Please design the gear that sits on the motor shaft of a small toy drive. Two go into each toy, 200,000 a year.

Measure from the motor's front face. The nose projects 1.6 mm and the knurled 2 mm shaft ends at 9.5 mm. The gear turns a plastic wheel of 32 teeth, module 0.5, 20° pressure angle, profile shift −0.35, whose axis is 10.5 mm from the shaft. That wheel's teeth lie from 2.1 to 4.1 mm. The stage must reduce by 3.2 to 1.

The motor runs at up to 9,000 rpm and gives 3.1 mN m at a start. The gearbox is closed and greased once for life. Noise matters, as the toy is used indoors.

A reduction of 3.2 from 32 teeth means 10 teeth here. So few teeth would be undercut, so I shift the profile out by 0.35, which matches the wheel's −0.35 and keeps the 10.5 mm centres. The tips are shortened slightly to keep a land, and end at 6.25 mm diameter.

The shift also helps the hub: the root circle is 4.1 mm across, leaving 1.07 mm of plastic round the bore. The bore is 1.96 mm, pressed over the 2 mm knurl, with a 0.2 mm lead-in.

The pinion is 4 mm long, although the mating wheel is only 2 mm wide. The rest is grip on the shaft. Tooth force is small, 3.1 mN m / 2.5 mm = 1.2 N.

Moulded acetal runs quietly against another plastic gear and needs no cutting. Teeth and bore lie in one half of the mould, which keeps them concentric.

The part in build123d (millimetres):

```python
"""Motor pinion. z = 0 is its end toward the motor, with the bore's lead-in; it sits 1.9 mm from the motor's front face."""

import math
from build123d import *

LEAD_IN = 0.3
MODULE = 0.5
PINION_TEETH = 10
SHIFT = 0.35
BACKLASH = 0.08
PRESS = 0.04
SHAFT_D = 2
UP = (Align.CENTER, Align.CENTER, Align.MIN)
CUT = Mode.SUBTRACT


def pin(d, z0, z1, mode=Mode.ADD):
    """A straight pin or hole between two heights."""
    with Locations((0, 0, min(z0, z1))):
        Cylinder(d / 2, abs(z1 - z0), align=UP, mode=mode)


def cone(d0, d1, z0, z1, mode=Mode.ADD):
    """A cone, d0 across at z0 and d1 at z1."""
    (low, d_low), (high, d_high) = sorted([(z0, d0), (z1, d1)])
    with Locations((0, 0, low)):
        Cone(d_low / 2, d_high / 2, high - low, align=UP, mode=mode)


def bore(d, mouth, end, lead_in=LEAD_IN, mode=CUT):
    """A cored hole with a lead-in at its mouth."""
    pin(d, mouth, end, mode)
    cone(d + 2 * lead_in, d, mouth, mouth + math.copysign(lead_in, end - mouth), mode)


def gear_outline(teeth, shift, turn=0):
    """Involute teeth at 20 degrees, the first on +x when not turned; a pinion's tips are shortened to keep a land."""
    pitch_r, angle = MODULE * teeth / 2, math.radians(20)
    base_r, root_r = pitch_r * math.cos(angle), pitch_r + MODULE * (shift - 1.25)
    tip_r = pitch_r + MODULE * (shift + (0.9 if shift > 0 else 1))
    thickness = MODULE * (math.pi / 2 + 2 * shift * math.tan(angle)) - BACKLASH / 2

    def at(r, tooth, side):
        roll = math.acos(min(base_r / r, 1))
        half = thickness / 2 / pitch_r + math.tan(angle) - angle - math.tan(roll) + roll
        return Vector(r, 0).rotate(Axis.Z, turn + 360 * tooth / teeth + side * math.degrees(half))

    flank = (base_r, (base_r + tip_r) / 2, tip_r)
    with BuildSketch() as outline:
        with BuildLine():
            for k in range(teeth):
                for side in (-1, 1):
                    Line(at(root_r, k, side), at(base_r, k, side))
                    ThreePointArc(*[at(r, k, side) for r in flank])
                Line(at(tip_r, k, -1), at(tip_r, k, 1))
                Line(at(root_r, k, 1), at(root_r, k + 1, -1))
        make_face()
    return outline.sketch


with BuildPart() as pinion:
    extrude(gear_outline(PINION_TEETH, SHIFT, 180 / PINION_TEETH), 4, dir=(0, 0, 1))
    bore(SHAFT_D - PRESS, 0, 4, 0.2)

result = pinion.part
```
